The last wheel of a side-brush drive turns the brush under a robot vacuum. Heights are along its axis, from the upper face of the robot's floor plate.

- Driven by an acetal pinion: module 0.5, 12 teeth, shifted out by 0.3 modules, axis 13.5 away, between +2.3 and +6.0. The stage must reduce by 3.5.
- Another gear passes over it at +5.7.
- Bearing: an acetal neck bored 7.2, from -3.2 to +2.2.
- Brush hub: its top is at -3.5, with a square socket 4.7 across and 3.7 deep. A 2.2 x 9.5 thread-forming screw comes up from below, with its head at -9.2.
- Torque 0.04 N m at 140 rpm, or 0.17 when a cord jams the brush.
- Brushes wear out and get changed, so the screw will be driven several times.
- Need: 100,000 a year.

A ratio of 3.5 on 12 teeth asks for 42, shifted in by 0.3 modules to suit the pinion. Wheel, shaft and square are one moulding, so no joint has to pass the torque.

PA6 runs against acetal at both places, the pinion and the neck, and that pair wears better than acetal on itself. In a jam the teeth see 170 / 10.5 = 16 N. On a width of 3 that is about 30 MPa at the root.

The shaft is 7 in diameter, 0.2 under its bore. Below it a square of 4.6, 3.5 long, drives the hub. At 0.17 N m its shear stress is about 8.5 MPa, and the screw only has to hold the brush up.

The screw's pilot is 1.75 and runs through the square into the shaft. A wider bore of 3.2 comes down from the wheel's face to meet it. That takes the screw's tip and thins the thick middle, which would otherwise sink.

The part in CadQuery (millimetres):

```python
"""Side output gear."""

import math
import cadquery as cq

DRAFT = 0.6  # degrees, on the square and the wide bore; teeth, shaft and pilot are straight
SMALL_PILOT = 1.75
FLOOR = 15
FINE = 0.5
SHIFT = 0.3
BACKLASH = 0.14
GEAR_TEETH = 42
GEAR_W = 3
CASE_WALL, GEAR_PLAY = 2, 0.3
FIRST_LEVEL = CASE_WALL + GEAR_PLAY
SIDE_SHAFT_D = 7
SIDE_SQUARE = 4.6
SIDE_HUB_TOP = 11.5


def polar(r, angle):
    return r * math.cos(math.radians(angle)), r * math.sin(math.radians(angle))


def level(z):
    return cq.Workplane("XY", origin=(0, 0, z))


def toothed(workplane, module, teeth, shift):
    """The outline of a spur gear, with a tooth on +x."""
    pitch, pressure = module * teeth / 2, math.radians(20)
    base, tip, root = pitch * math.cos(pressure), pitch + module * (1 + shift), pitch - module * (1.25 - shift)

    def half(r):
        roll = math.acos(min(base / r, 1))
        return math.degrees((math.pi / 2 + 2 * shift * math.tan(pressure) - BACKLASH) / teeth + math.tan(pressure) - pressure - math.tan(roll) + roll)

    middle = (max(root, base) + tip) / 2
    profile = workplane.moveTo(*polar(root, -half(root)))
    for a in (360 * k / teeth for k in range(teeth)):
        profile = (
            profile.threePointArc(polar(middle, a - half(middle)), polar(tip, a - half(tip)))
            .lineTo(*polar(tip, a + half(tip)))
            .threePointArc(polar(middle, a + half(middle)), polar(root, a + half(root)))
            .lineTo(*polar(root, a + 360 / teeth - half(root)))
        )
    return profile.close()


SIDE_SHOULDER = SIDE_HUB_TOP - FLOOR

teeth = toothed(level(FIRST_LEVEL), FINE, GEAR_TEETH, -SHIFT).extrude(GEAR_W)
shaft = level(SIDE_SHOULDER).circle(SIDE_SHAFT_D / 2).extrude(FIRST_LEVEL - SIDE_SHOULDER)
square = level(SIDE_SHOULDER).rect(SIDE_SQUARE, SIDE_SQUARE).extrude(-3.5, taper=DRAFT)

pilot = level(SIDE_SHOULDER - 4).circle(SMALL_PILOT / 2).extrude(-1 - (SIDE_SHOULDER - 4))
bore = level(FIRST_LEVEL + GEAR_W).circle(3.2 / 2).extrude(-1 - (FIRST_LEVEL + GEAR_W), taper=DRAFT)

result = teeth.union(shaft).union(square).cut(pilot).cut(bore)
```
